Side plate for the head of a wooden rover, one shape for left and right, 40,000 a year.

Coordinates: x back from the rear of the face plate, y up from the underside of the head's floor. Three neighbours, all 2.5 mm thick, reach the side plate from inside:
- the floor, with a tongue 7.5 mm long centred at (11.7, 1.25); the floor ends at x 23.4
- the top plate, with a tongue 11 mm long centred at (17.5, 18.85); it ends at x 35
- the face plate, with an upright ear 12.6 mm high centred at (−1.25, 10.2), which must show outside as the creature's ear

The tongues are 2.2 mm long, and 5 mm screw heads must clamp on your plate. The face has no screws of its own. Stay within x −8 to 45 and y −6 to 30. The child may lift the rover by its head, 1.7 N. Children handle every edge.

The face has no screws, so this plate must lock it. A closed opening of 12.7 × 2.6 mm surrounds the ear, and once both side plates are screwed on, the face can't leave. An open notch would let it slide out forwards.

Laser-cut 2.5 mm plywood suits three such openings, each 0.1 mm over its tongue. It is also thicker than the 2.2 mm tongues, so the screw heads clamp the plate itself.

The outline follows the neighbours. The rear edge slopes on a line from x 23.9 at the foot to 39.4 at the top, and so covers the ends of both the short floor and the longer top plate. The lower edge leaves 2.55 mm of wood under the floor's opening. In front of the ear a strip of only 2.05 mm remains. It is the weak place, but it only retains the face. All four corners are rounded to 3 mm for small hands: left sharp, the lower front one would be square, and the upper rear one a 60° point that can hurt a child. The rounding brings the plate's rearmost point in from x 39.4 to 37.2. Beside the top plate the edge still lies at x 35.7 or more, so the end of that plate, at 35, stays covered. The plate is flat and plain, so it fits either side as it is.

The part in build123d (millimetres):

```python
"""Cheek. x runs back from the rear of the face, y up from the underside of the head floor."""

from build123d import *

ply = 2.5  # set to the measured thickness of each batch; the mortises follow it
mortise_play = 0.1
wheel_d = 32
axle_z = wheel_d / 2
axle_drop = 11
deck_z = axle_z + axle_drop
deck_top = deck_z + ply
post_h = 56
floor_z = deck_top + post_h
floor_l, floor_tenon = 23.4, 7.5
top_l, top_tenon = 35, 11
face_h = 30.7
chin_drop = 10.6
chin_z = floor_z - chin_drop
top_z = chin_z + face_h - ply
cheek_h, cheek_foot_l, cheek_top_l, cheek_r = 26.5, 28.5, 44, 3
cheek_lip, cheek_drop = 2.1, 2.6
ear_h = 12.6
ear_up = 20.8


def mortises(length, angle, *places):
    """Cuts mortises from the open sketch, their length at that angle to x."""
    with Locations(*places):
        Rectangle(length + mortise_play, ply + mortise_play, rotation=angle, mode=Mode.SUBTRACT)


front, foot = -ply - cheek_lip, -cheek_drop
with BuildPart() as cheek:
    with BuildSketch() as outline:
        Polygon((front, foot), (front + cheek_foot_l, foot), (front + cheek_top_l, foot + cheek_h), (front, foot + cheek_h), align=None)
        fillet(outline.vertices(), cheek_r)
        mortises(floor_tenon, 0, (floor_l / 2, ply / 2))
        mortises(top_tenon, 0, (top_l / 2, top_z - floor_z + ply / 2))
        mortises(ear_h, 90, (-ply / 2, ear_up - chin_drop))
    extrude(amount=ply)

result = cheek.part
```
